A toy robot's arm hangs on a main link and this second one, which keeps the arm from turning as it swings 65°. Measured from the axis of the first pin, in mm:

- Second pin: parallel, 24.4 away, the same spacing as on the main link.
- Both pins: 2.5 diameter steel, with a 4 mm head above and a flat seat below. Free height between head and seat: 4.0.
- Force along the link: 48 N, push or pull, when someone leans on the arm's end.
- The link must turn freely without grease, yet with little slack, since slack here shows as a loose arm.
- It should fit either side of the robot, either way up.
- 600,000 a year, for indoor use.

The load runs along the link, so a plain straight bar is enough. Pushing is the harder case. A bar 2.4 wide and 2.2 high in acetal buckles at π² × 2,800 × 2.1 / 24.4² = about 98 N, about twice the 48 N. In tension it sees only 48 / 5.3 = 9 MPa.

The eyes are taller than the bar. At 3.8 they fill the 4.0 gap with 0.1 above and below, and this length keeps the link from tilting on its pins. They are 4.8 across, which leaves 1.1 of wall round a 2.6 bore. That bore has 0.1 of play on the pin.

The shape is symmetric about its middle plane and end for end. One moulding therefore serves both sides and cannot be fitted wrongly. The mould parts at the middle, with 1° of draft each way, and both ends of each bore have a lead-in for the pin.

CAD program (build123d, mm):

```python
"""Guide link."""

import math
from build123d import *

DRAFT = 1
PIVOT_PLAY = 0.1  # of a steel pin in an eye of the linkages, and at each end of a link's hub
LEAD = 0.3  # chamfer at the mouth of a bore
JOURNAL_D = 2.5
JOURNAL_BORE = JOURNAL_D + PIVOT_PLAY
SHOULDER, ELBOW = (17.8, -93.5), (23.5, -69.8)
GUIDE_Z = 16.1
GUIDE_H = 2.2
GUIDE_W = 2.4
GUIDE_EYE_R = 2.4
HUB_Z = (10.6, 18)
GUIDE_EYE_H = 2 * (HUB_Z[1] - GUIDE_Z)


def spot(axis, u, v, w):
    """The point (u, v) of an outline, at w along the axis."""
    return Vector({"x": (w, u, v), "y": (u, w, v), "z": (u, v, w)}[axis])


def oblong(u0, u1, v0, v1, radius=0):
    return [(u0, v0, radius), (u1, v0, radius), (u1, v1, radius), (u0, v1, radius)]


def inset(corners, by):
    """The outline drawn in all round."""
    points = [Vector(p[0], p[1]) for p in corners]
    way = math.copysign(1, sum(a.cross(b).Z for a, b in zip(points, points[1:] + points[:1])))
    out = []
    for k, (p, corner) in enumerate(zip(points, corners)):
        a, b = (p - points[k - 1]).normalized(), (points[(k + 1) % len(points)] - p).normalized()
        q = p + Vector(0, 0, way).cross(a + b) * by / (1 + a.dot(b))
        radius = corner[2] if len(corner) > 2 else 0
        out.append((q.X, q.Y, radius and max(radius - by * math.copysign(1, way * a.cross(b).Z), 0.1)))
    return out


def outline(axis, corners, at):
    """The sketch of an outline, with its corner radii. at: its place on the axis, or a function of u for a slanted sketch."""
    place = lambda p: spot(axis, p.X, p.Y, at(p.X) if callable(at) else at)
    points, bends = [Vector(p[0], p[1]) for p in corners], []
    for k, (p, corner) in enumerate(zip(points, corners)):
        a, b = points[k - 1] - p, points[(k + 1) % len(points)] - p
        if len(corner) < 3 or not corner[2]:
            bends.append([p])
            continue
        half = math.radians(a.get_angle(b)) / 2
        run = min(corner[2] / math.tan(half), 0.49 * a.length, 0.49 * b.length)
        a, b = a.normalized(), b.normalized()
        bends.append([p + a * run, p + (a + b).normalized() * run * (1 - math.sin(half)) / math.cos(half), p + b * run])
    edges = []
    for bend, following in zip(bends, bends[1:] + bends[:1]):
        if len(bend) > 1:
            edges.append(Edge.make_three_point_arc(*map(place, bend)))
        edges.append(Edge.make_line(place(bend[-1]), place(following[0])))
    return Wire(edges)


def prism(axis, corners, start, end, draft=0):
    """An outline extruded from start to end; with draft it narrows toward the end."""
    if not draft:
        return Solid.extrude(Face(outline(axis, corners, start)), spot(axis, 0, 0, end - start))
    narrow = inset(corners, abs(end - start) * math.tan(math.radians(draft)))
    return Solid.make_loft([outline(axis, corners, start), outline(axis, narrow, end)], ruled=True)


def rod(axis, centre, d, start, end, draft=0):
    """A round boss or hole, d across at its start; with draft it narrows toward the end."""
    plane, length = Plane(spot(axis, *centre, start), z_dir=spot(axis, 0, 0, end - start)), abs(end - start)
    if draft:
        return Solid.make_cone(d / 2, d / 2 - length * math.tan(math.radians(draft)), length, plane)
    return Solid.make_cylinder(d / 2, length, plane)


def bore(axis, centre, d, start, end, both=False):
    """A hole with a lead-in where it starts, or at both ends."""
    plane, length, r = Plane(spot(axis, *centre, start), z_dir=spot(axis, 0, 0, end - start)), abs(end - start), d / 2
    mouth = [(0, -0.1), (r + LEAD + 0.1, -0.1), (r, LEAD)]
    far = [(u, length - w) for u, w in reversed(mouth)] if both else [(r, length), (0, length)]
    return plane.location * Solid.revolve(Face(outline("y", mouth + far, 0)), 360, Axis.Z)


def take(*shapes):
    add(shapes, mode=Mode.SUBTRACT)


length, ends = math.dist(SHOULDER, ELBOW), (-GUIDE_EYE_H / 2, GUIDE_EYE_H / 2)
with BuildPart() as link:
    add(prism("z", oblong(0, length, -GUIDE_W / 2, GUIDE_W / 2), 0, GUIDE_H / 2, DRAFT))
    mirror(about=Plane.XY)
    add([rod("z", (x, 0), 2 * GUIDE_EYE_R, 0, end, DRAFT) for x in (0, length) for end in ends])
    take(*[bore("z", (x, 0), JOURNAL_BORE, *ends, both=True) for x in (0, length)])

result = link.part
```
